- Carries a robot wrist's last drive sideways: a mitre gear at one end of a short shaft, spur teeth at the other. Two identical pieces mesh with each other, 120 mm apart, 1:1.
- Datum: the point where the shaft's axis crosses that of the mating mitre; distances run outward.
- Mitre gear: 16 mm bore, 5 mm key, from 19.3 to 48 mm, held by an M6 screw and an 18 mm washer.
- Two bearings 20 × 47 × 14 mm, at 48 to 62 and 104 to 118 mm.
- The bearing housing's four M6 socket screws lie on an 80 mm circle, heads up to 124 mm. They must be tightened with this piece in place.
- Gear case: pocket radius 67 mm, cover at 154 mm.
- Torque 18 N m, peak 46 N m, both directions, about 2,700 rpm.
- Grease; 400 a year.

Making shaft and gear in one piece saves a joint in a space only 30 mm deep between screw heads and cover. It is turned from 16MnCr5 bar and hobbed; the teeth are case hardened and the journals ground.

- **Teeth:** 120 mm centres at 1:1 give 48 teeth of module 2.5. The tip diameter of 125 mm leaves 4.5 mm to the pocket. The face is 22 mm wide, from 126 to 148 mm. Peak force is 46 / 0.06 = 770 N, about 35 MPa at the root.
- **Shaft:** 20 mm, ground slightly tight for both bearings. A 28 mm shoulder locates the outer one and keeps the teeth 2 mm clear of the screw heads.
- **Nose:** 16 mm with a key seat. It starts at 19.5 mm, just inside the mitre's front face, so the washer clamps the mitre and not the shaft.
- **Web:** four 16 mm holes on the 80 mm circle let the housing screws and their key through.

CAD program (build123d, mm):

```python
"""Transfer gear."""

import math
from typing import NamedTuple
from build123d import *

SNUG = 0.012
TIGHT = 0.03
PLAY = 0.04
CASE_FLOOR = -108
MODULE, BACKLASH = 2.5, 0.15
TRANSFER_TEETH = 48
KEYS = {"wide": (8, 5, 25, 3), "narrow": (5, 5, 25, 3)}  # width, height, length, depth in the shaft
THREADS = {3: (0.5, 3.4, 6.5), 4: (0.7, 4.5, 8), 5: (0.8, 5.5, 10), 6: (1, 6.6, 11), 8: (1.25, 9, 15), 10: (1.5, 11, 18), 12: (1.75, 13.5, 20), 16: (2, 17.5, 26), 20: (2.5, 22, 33)}


def frame(origin, z, x):
    return Location(Plane(origin, x_dir=x, z_dir=z))


def ahead(x, y=0, z=0):
    return frame((x, y, z), (1, 0, 0), (0, 1, 0))


def near(x, y, z):
    return frame((x, y, z), (0, -1, 0), (1, 0, 0))


def down(x, y, z):
    return frame((x, y, z), (0, 0, -1), (1, 0, 0))


def lift(z):
    return Pos(0, 0, z)


def polar(r, angle, x=0, y=0):
    return x + r * math.cos(math.radians(angle)), y + r * math.sin(math.radians(angle))


def circle_of(r, count, start=0):
    return tuple(polar(r, start + 360 * k / count) for k in range(count))


def closed(runs):
    """The face inside arcs (three points) and corners (one point), joined by straight lines."""
    edges = []
    for run, after in zip(runs, [*runs[1:], runs[0]]):
        if len(run) == 3:
            edges.append(Edge.make_three_point_arc(*run))
        if (after[0] - run[-1]).length > 1e-6:
            edges.append(Edge.make_line(run[-1], after[0]))
    face = Face(Wire(edges))
    return face if face.normal_at().Z > 0 else closed([run[::-1] for run in runs[::-1]])


def outline(corners):
    """A polygon; a corner's third number is its radius."""
    points, runs = [Vector(*c[:2]) for c in corners], []
    for k, corner in enumerate(corners):
        here, r = points[k], corner[2] if len(corner) > 2 else 0
        a, b = (points[k - 1] - here).normalized(), (points[(k + 1) % len(points)] - here).normalized()
        half = math.radians(a.get_angle(b)) / 2
        runs.append([here + a * (r / math.tan(half)), here + (a + b).normalized() * (r / math.sin(half) - r), here + b * (r / math.tan(half))] if r else [here])
    return closed(runs)


def belt(*circles, grow=0):
    """The outline that a belt takes round two circles (x, y, radius)."""
    (x0, y0, r0), (x1, y1, r1) = circles
    way, lean = math.degrees(math.atan2(y1 - y0, x1 - x0)), math.degrees(math.acos((r0 - r1) / math.hypot(x1 - x0, y1 - y0)))
    return closed([[Vector(*polar(r0 + grow, way + a, x0, y0)) for a in (lean, 180, -lean)], [Vector(*polar(r1 + grow, way + a, x1, y1)) for a in (-lean, 0, lean)]])


def prism(at, shape, z0, z1, draft=0, mode=Mode.ADD):
    """An outline extruded along the z of a frame; with draft it narrows from z0 to z1."""
    solid = extrude(shape if isinstance(shape, Face) else outline(shape), abs(z1 - z0), taper=draft, mode=Mode.PRIVATE)
    add((solid if z1 > z0 else solid.mirror(Plane.XY)).moved(at * lift(z0)), mode=mode)


def profile(outside, inside=(), edge=0.5):
    """Half the section of a turned piece, from lengths (diameter, from, to) outside and inside, its edges chamfered."""
    start, end = outside[0][1], outside[-1][2]
    bore = [(d / 2, z) for d, z0, z1 in inside for z in (z0, z1)]
    bore = [*([(0, start), (0, bore[0][1])] if bore[0][1] > start else []), *bore, *([(0, bore[-1][1]), (0, end)] if bore[-1][1] < end else [])] if bore else [(0, start), (0, end)]
    sharp, points = [Vector(*p) for p in [(d / 2, z) for d, z0, z1 in outside for z in (z0, z1)] + bore[::-1]], []
    for k, here in enumerate(sharp):
        a, b = sharp[k - 1] - here, sharp[(k + 1) % len(sharp)] - here
        size = min(edge, a.length / 2.5, b.length / 2.5)
        points += [here + a.normalized() * size, here + b.normalized() * size] if here.X and a.cross(b).Z < 0 and size >= 0.3 else [here]
    return [(round(p.X, 3), round(p.Y, 3)) for p in points]


def turn(points, at=Location(), mode=Mode.ADD):
    revolve(outline(points).moved(at * near(0, 0, 0)), Axis(at), mode=mode)


class Drilled(NamedTuple):
    """A hole that goes down from a frame: plain, tapped, countersunk, flat-bottomed or reamed."""

    at: Location
    d: float
    depth: float
    tap: int = 0
    thread: float = 0
    sink: float = 0
    kind: str = "drill"


def tapped(at, m, thread, depth=None):
    pitch = THREADS[m][0]
    return Drilled(at, round(m - pitch + 0.001, 1), depth or thread + 3 * pitch, m, thread)


def drill(holes):
    tools = []
    for hole in holes:
        wall = [(hole.tap / 2, 0), (hole.tap / 2, -hole.thread)] if hole.tap else [(hole.sink / 2, 0), (hole.d / 2, (hole.d - hole.sink) / 2)] if hole.sink else [(hole.d / 2, 0)]
        if hole.thread < hole.depth:
            wall += [*([(hole.d / 2, -hole.thread)] if hole.tap else []), (hole.d / 2, -hole.depth)]
        tools.append(Solid.revolve(outline([(0, 0.5), (wall[0][0], 0.5), *wall, (0, -hole.depth)]).moved(near(0, 0, 0)), 360, Axis.Z).moved(hole.at))
    add(tools, mode=Mode.SUBTRACT)


class Screws(NamedTuple):
    """A set of screws. The frame lies in the joint and looks toward the heads; grip is what they clamp, sunk the depth of their counterbores."""

    m: int
    length: int
    grip: float
    at: Location
    spots: tuple
    sunk: float = 0
    head: str = "ISO4762"

    def moved(self, place):
        return self._replace(at=place * self.at)

    def within(self, place):
        return self.moved(place.inverse())

    def frames(self, z=0):
        return [self.at * Pos(x, y, z) for x, y in self.spots]

    def clear(self, past=0):
        _, hole, bore = THREADS[self.m]
        through = [Drilled(at, hole, self.grip + self.sunk + past, sink=2.24 * self.m * (self.head == "ISO10642")) for at in self.frames(self.grip + self.sunk)]
        return through + [Drilled(at, bore, self.sunk, kind="flat") for at in self.frames(self.grip + self.sunk) if self.sunk]

    def tapped(self, through=None):
        return [tapped(at, self.m, through or math.ceil(self.length - self.grip + 2 * THREADS[self.m][0]), through) for at in self.frames()]


def flank(module, teeth, r):
    """Half the angle that an involute tooth takes at radius r."""
    pitch = module * teeth / 2
    base = pitch * math.cos(math.radians(20))
    involute = lambda radius: math.tan(angle := math.acos(min(1, base / radius))) - angle
    return math.degrees(math.pi / 2 / teeth - BACKLASH / 2 / pitch + involute(pitch) - involute(r))


def tip_d(teeth):
    return MODULE * (teeth + 2)


def cut_teeth(teeth, z0, z1):
    """Involute spur teeth, one of them on +x."""
    root, tip, base = MODULE * (teeth / 2 - 1.25), tip_d(teeth) / 2 + 0.3, MODULE * teeth / 2 * math.cos(math.radians(20))
    start = max(root, base)
    side = [(r, flank(MODULE, teeth, r)) for r in (start, start + 0.42 * (tip - start), tip)]
    foot, runs = [(root, side[0][1])] * (start > root), []
    for middle in (360 * k / teeth for k in range(teeth)):
        rising, falling = ([Vector(*polar(r, middle + way * a)) for r, a in foot + side] for way in (-1, 1))
        runs += [*([p] for p in rising[:-3]), rising[-3:], falling[:-4:-1], *([p] for p in falling[:-3])]
    prism(HERE, Face(Wire.make_circle(tip + 2), [closed(runs).outer_wire()]), z0, z1, mode=Mode.SUBTRACT)


HERE = Location()
WASHER_SCREW = Screws(6, 12, 1.6, HERE, ((0, 0),), head="ISO7380")
SLEEVE_SCREWS = Screws(6, 20, 10, lift(-CASE_FLOOR), circle_of(40, 4, 45))


class Turned(NamedTuple):
    """A turned piece: its lengths (diameter, from, to) outside and inside, and the chamfer on its edges."""

    outside: tuple
    inside: tuple = ()
    edge: float = 0.5

    def section(self):
        return profile(*self)


class Key(NamedTuple):
    """A key's seat in a shaft of diameter d; a socket has it as a slot across its end, so that it goes on either way round."""

    kind: str
    d: float
    z: float

    def place(self):
        return ahead(self.d / 2 - KEYS[self.kind][3], 0, self.z)

    def shape(self, extra=0, tight=TIGHT):
        """The key's outline: a seat is tight on it (P9), a slot runs on by extra."""
        width, _, length, _ = KEYS[self.kind]
        r = (width if extra else width - tight) / 2
        return belt((0, (width - length) / 2, r), (0, (length - width) / 2 + extra, r))


def key_seat(key):
    prism(key.place(), key.shape(), 0, 8, mode=Mode.SUBTRACT)


MITRE_NOSE = 19.5
TRANSFER_FACE = (126, 148)
TRANSFER_SHAFT = Turned(((16 - PLAY / 2, MITRE_NOSE, 48), (20 + SNUG, 48, 118), (28, 118, TRANSFER_FACE[0]), (tip_d(TRANSFER_TEETH), *TRANSFER_FACE)))
TRANSFER_HOLES = [*(Drilled(Pos(x, y, TRANSFER_FACE[1]), 16, 22) for x, y in SLEEVE_SCREWS.spots), *WASHER_SCREW.moved(down(0, 0, MITRE_NOSE)).tapped()]
MITRE_KEY = Key("narrow", 16, 34)

with BuildPart() as gear:
    turn(TRANSFER_SHAFT.section())
    cut_teeth(TRANSFER_TEETH, TRANSFER_FACE[0] - 1, TRANSFER_FACE[1] + 1)
    key_seat(MITRE_KEY)
    drill(TRANSFER_HOLES)

result = gear.part
```
